This plate ties a small two-stroke engine to the beam it shares with its generator, on a drone. Looking along the crankshaft, with its axis as datum, the engine offers four M5 threads at 27 mm to each side and 24 mm above and below, and a central pilot 14.95 mm across and 3 mm long. The beam's end, 24 mm wide and 14 mm high, is centred 41 mm below the axis, with an M6 thread in the middle and a 4 mm dowel 8 mm to each side. On the plate's other face a 52 mm round flange is held by four M4 screws on a 42 mm circle at 30°, 150°, 210° and 330°. Firing torque peaks at 41 N m about the crankshaft, and the engine must stay in line with the generator. We make 15 a year.

Alignment decides this part, so I mill it from 6061-T6 and bore the 15 mm pilot hole and the 4.02 mm dowel holes in it. The screws only clamp; pilot and dowels locate.

The plate is 4.8 mm thick, more than the pilot's 3 mm, so the engine never touches the flange behind. The head is 68 mm wide, which leaves 7 mm beyond the lug centres. The M5 holes are countersunk to keep the outer face flat. Their centres lie 36 mm from the axis, so each screw takes 41 N m / (4 x 36 mm) = 285 N.

A narrow stem down to the beam would be the weak place. I run the sides in at 45° from the lower lugs instead, so the plate is still 40 mm wide at the dowels. Even if the whole 41 N m passed there, the stress at the plate's edges there would be about 36 MPa, far below yield. The stiffness is what I am paying for.

CAD program (CadQuery, mm):

```python
"""Engine plate."""

import math
import cadquery as cq

CLEAR = {3: 3.4, 4: 4.5, 5: 5.5, 6: 6.6, 8: 9.0}  # ISO 273 clearance holes
SUNK = 2.24  # ISO 10642 head, in thread diameters
GEN_BACK = -106
ENGINE_BACK = 96
ENGINE_LUG = (27, 24)
END_PLATE_T = 4.8
ENGINE_PLATE, PLATE_CORNER = (68, 62), 7
PLATE_TAPER, PLATE_TOE = 45, 2  # the engine plate runs in from its lower lugs to the keel
PLATE_BORE = 15
KEEL_H = 14  # twists 0.2 mm at the crankshaft under 6.8 N m
DOWEL_D = 4
DOWEL_Y = 8
DOWEL_FIT = 0.02
KEEL_TOP = [(GEN_BACK, -41), (-30, -41), (-14, -25), (22, -25), (31, -34), (ENGINE_BACK, -34)]
KEEL_SCREW = 6
FERRULE_PCD = 42
FERRULE_ANGLES = (30, 150, 210, 330)


def polar(r, angle):
    return (r * math.cos(math.radians(angle)), r * math.sin(math.radians(angle)))


FERRULE_SCREWS = [polar(FERRULE_PCD / 2, a) for a in FERRULE_ANGLES]
ENGINE_SCREWS = [(a * ENGINE_LUG[0], b * ENGINE_LUG[1]) for a in (1, -1) for b in (1, -1)]
KEEL_Z = KEEL_TOP[-1][1] - KEEL_H / 2
PLATE_DOWELS = [(side * DOWEL_Y, KEEL_Z) for side in (1, -1)]


def end_plate():
    """The head that takes the engine, and a taper down to the keel."""
    foot = KEEL_Z - KEEL_H / 2
    side, top = (size / 2 for size in ENGINE_PLATE)
    shoulder = -ENGINE_LUG[1] - PLATE_CORNER * math.tan(math.radians(PLATE_TAPER / 2))
    half = [(side - (shoulder - foot) * math.tan(math.radians(PLATE_TAPER)), foot), (side, shoulder), (side, top)]
    return (
        cq.Workplane("XY")
        .polyline(half + [(-x, y) for x, y in half[::-1]])
        .close()
        .extrude(END_PLATE_T)
        .edges("|Z and (not <Y)")
        .fillet(PLATE_CORNER)
        .edges("|Z and <Y")
        .fillet(PLATE_TOE)
    )


result = (
    end_plate()
    .faces(">Z")
    .workplane(origin=(0, 0, 0))
    .tag("front")
    .hole(PLATE_BORE)
    .workplaneFromTagged("front")
    .pushPoints(ENGINE_SCREWS)
    .cskHole(CLEAR[5], SUNK * 5, 90)
    .workplaneFromTagged("front")
    .pushPoints(FERRULE_SCREWS)
    .hole(4)
    .workplaneFromTagged("front")
    .pushPoints([(0, KEEL_Z)])
    .hole(CLEAR[KEEL_SCREW])
    .workplaneFromTagged("front")
    .pushPoints(PLATE_DOWELS)
    .hole(DOWEL_D + DOWEL_FIT)
)
```
